- A cover that holds and protects a small junction board on the base of a desktop machine; three cables plug into it.
- Datum: the base's top face, at the middle of the cover; y towards the plugs, z up.
- Board: 64 x 29 x 1.6 mm, centred, underside at z = 5, with 3.2 mm holes at (±11, -8).
- Sockets on it: mouths at y = 15.3 and x = -21.5, 0 and 21.5, 7.4 mm high.
- Plugs: 13 mm wide; with the latch lifted they need room up to z = 17.8. Their hoods, 15 mm wide, begin at y = 19 and must stay outside.
- Base: M4 threads at (±38, ±10).
- Cables are pulled out by hand. Indoors, with soot and dust.
- Needed: 20,000 a year.

This is an indoor cover without much load, so I mould it in ABS: 92 x 38 x 21 mm, with 2 mm walls and 1° of draft.

The mould should open in one direction without slides. So the three plug openings are notches that run down to the lower rim, and the core forms them. Each is 16.5 mm wide at the rim, narrows by 3° a side and ends at 17.8 mm, where the lifted latch still passes. Webs of 5 mm remain between them at the rim. The wall's outer face is at y = 19, where the plugs' hoods begin.

The notches don't keep soot out. The hoods cover them only from z = 5 to 14.6, so a gap of about 16 x 5 mm stays open below each plug and one of about 15 x 3 mm above it. The cover alone doesn't protect a bare board, on which soot could bridge the conductors. So I ask the board's designer for a protective lacquer: about 0.05 mm of acrylic on both faces and over the solder joints, applied once the sockets are soldered, with their mouths masked. The plugs fill the mouths. The lacquer must be dry before the board is fitted, as its solvent can crack ABS. The cover needs no other shape for it: the board only hangs 0.05 mm lower.

The board hangs from two bosses that end at z = 6.6, its upper face. Tapping screws enter from below, so board and cover go onto the base as one unit. Four more bosses with cored holes, 4.3 mm at the top, let long M4 screws pass down into the base.

The part in OpenSCAD (millimetres):

```openscad
// Splitter shell.

$fn = 96;
eps = 0.01;

PCB = 1.6;
SOCKET_H = 7.4;
PORT_H = 12.2;
PORT_UP = 1.4;  // a port passes the plug with its latch lifted
SPLITTER_W = 92;
SPLITTER_D = 38;
SPLITTER_H = 21;
SPLITTER_WALL = 2;
SPLITTER_BOARD_Z = 5;
SPLITTER_HOLES = [for (x = [-38, 38], y = [-10, 10]) [x, y]];
SPLITTER_PORTS = [-21.5, 0, 21.5];
SPLITTER_BOARD_HOLES = [[-11, -8], [11, -8]];

corner = 4;
top_fillet = 1.5;
taper = 1;

roof = SPLITTER_H - SPLITTER_WALL;
board_top = SPLITTER_BOARD_Z + PCB;

// Upright cones that stand at `level`, r1 at the bottom and r2 at the top.
module cones(level, points, r1, r2, height) {
    for (p = points)
        translate([p[0], p[1], level])
            cylinder(h = height, r1 = r1, r2 = r2);
}

// Holes that a drafted pin leaves, d across at their far end.
module cored(level, points, d, depth) {
    cones(level - eps, points, d / 2 + 0.02 * (depth + eps), d / 2, depth + eps);
}

// Drafted bosses that end at `level`, d across there.
module bosses(level, points, d, height) {
    cones(level, points, d / 2, d / 2 + 0.03 * height, height);
}

function nose_width(pins) = 1.5 * pins + 1;

function port_width(pins) = nose_width(pins) + 2;

// They stay open below and above the plugs' hoods, so the board is lacquered against soot.
module splitter_notches() {
    height = board_top + SOCKET_H / 2 + PORT_UP + PORT_H / 2;
    half = (port_width(8) + 1.5) / 2;
    bottom = half + eps / tan(87);
    top = half - height / tan(87);
    for (x = SPLITTER_PORTS)
        translate([x, SPLITTER_D / 2 + 3, 0])
            rotate([90, 0, 0])
                linear_extrude(6)
                    polygon([[-bottom, -eps], [bottom, -eps], [top, height], [-top, height]]);
}

// Hull of a round post in each corner of the inset rectangle.
module outline(inset, radius) {
    x = SPLITTER_W / 2 - inset - radius;
    y = SPLITTER_D / 2 - inset - radius;
    hull()
        for (px = [-x, x], py = [-y, y])
            translate([px, py, 0])
                children();
}

// Drafted corner post, its top edge rounded.
module body_post() {
    z = SPLITTER_H - top_fillet;
    r = corner - z * tan(taper) - top_fillet / cos(taper);
    steps = 24;
    rotate_extrude()
        polygon(concat(
            [[0, 0], [corner, 0]],
            [for (i = [0:steps])
                let (a = taper + (90 - taper) * i / steps)
                [r + top_fillet * cos(a), z + top_fillet * sin(a)]],
            [[0, SPLITTER_H]]
        ));
}

module cavity() {
    radius = corner - SPLITTER_WALL;
    outline(SPLITTER_WALL, radius)
        translate([0, 0, -eps])
            cylinder(
                h = roof + eps,
                r1 = radius + eps * tan(taper),
                r2 = radius - roof * tan(taper)
            );
}

module shell() {
    difference() {
        union() {
            difference() {
                outline(0, corner) body_post();
                cavity();
            }
            bosses(0, SPLITTER_HOLES, 7.4, roof + eps);
            bosses(board_top, SPLITTER_BOARD_HOLES, 6, roof - board_top + eps);
        }
        cored(0, SPLITTER_HOLES, 4.3, SPLITTER_H + eps);
        cored(board_top, SPLITTER_BOARD_HOLES, 2.1, roof - board_top);
        splitter_notches();
    }
}

shell();
```
